The scissor arms of a 2,000 kg jack need, at both top and bottom, a piece at each side that holds one arm's shaft and lets the other's roller run. The shaft is 25 mm, the roller 32 mm in diameter and 20 mm long, and its axis travels from 463 to 673 mm from the shaft's, both axes lying 30 mm from the floor or head that backs it and is over 1,000 mm long. The roller presses toward that backing with up to 7.5 kN and the shaft with 5 kN; 2,400 pieces are needed a year.

I make hole and roller path in one plate, so their distance and height can't drift in welding. It is S355, 20 mm thick to match the roller's length, and 800 x 60 mm, which puts both axes 30 mm from either edge. One drawing then serves top and bottom.

The slot is 32.4 mm wide and its end centres lie 460 and 676 mm from the shaft, 3 mm beyond the roller's travel, so the roller never becomes the jack's stop. It leaves 13.8 mm of steel above and below; the loaded strip lies against the backing and hardly bends.

The outline, the slot and the shaft's hole are laser cut. The hole is 25.5 mm, so that the shaft still goes in after welding and painting.

The part in CadQuery (millimetres):

```python
"""Jack track. The origin is the plate's middle: the shaft's axis lies at y = -340, and TRACK_SLOT gives the slot's end centres in y."""

import cadquery as cq

CUT_PLAY = 0.5
SHAFT_D = 25
ARM_L = 680
TRACK_T = 20
TRACK_H = 60
TRACK_L = 800
TRACK_SLOT = (120, 336)
TRACK_ROLLER = 32

slot_h = TRACK_ROLLER + 0.4

track = (
    cq.Workplane("YZ")
    .box(TRACK_L, TRACK_H, TRACK_T)
    .edges("|X")
    .fillet(3)
)

shaft_hole = (
    cq.Workplane("YZ")
    .center(-ARM_L / 2, 0)
    .circle((SHAFT_D + CUT_PLAY) / 2)
    .extrude(TRACK_T, both=True)
)

roller_slot = (
    cq.Workplane("YZ")
    .center(sum(TRACK_SLOT) / 2, 0)
    .slot2D(TRACK_SLOT[1] - TRACK_SLOT[0] + slot_h, slot_h)
    .extrude(TRACK_T, both=True)
)

result = track.cut(shaft_hole).cut(roller_slot)
```
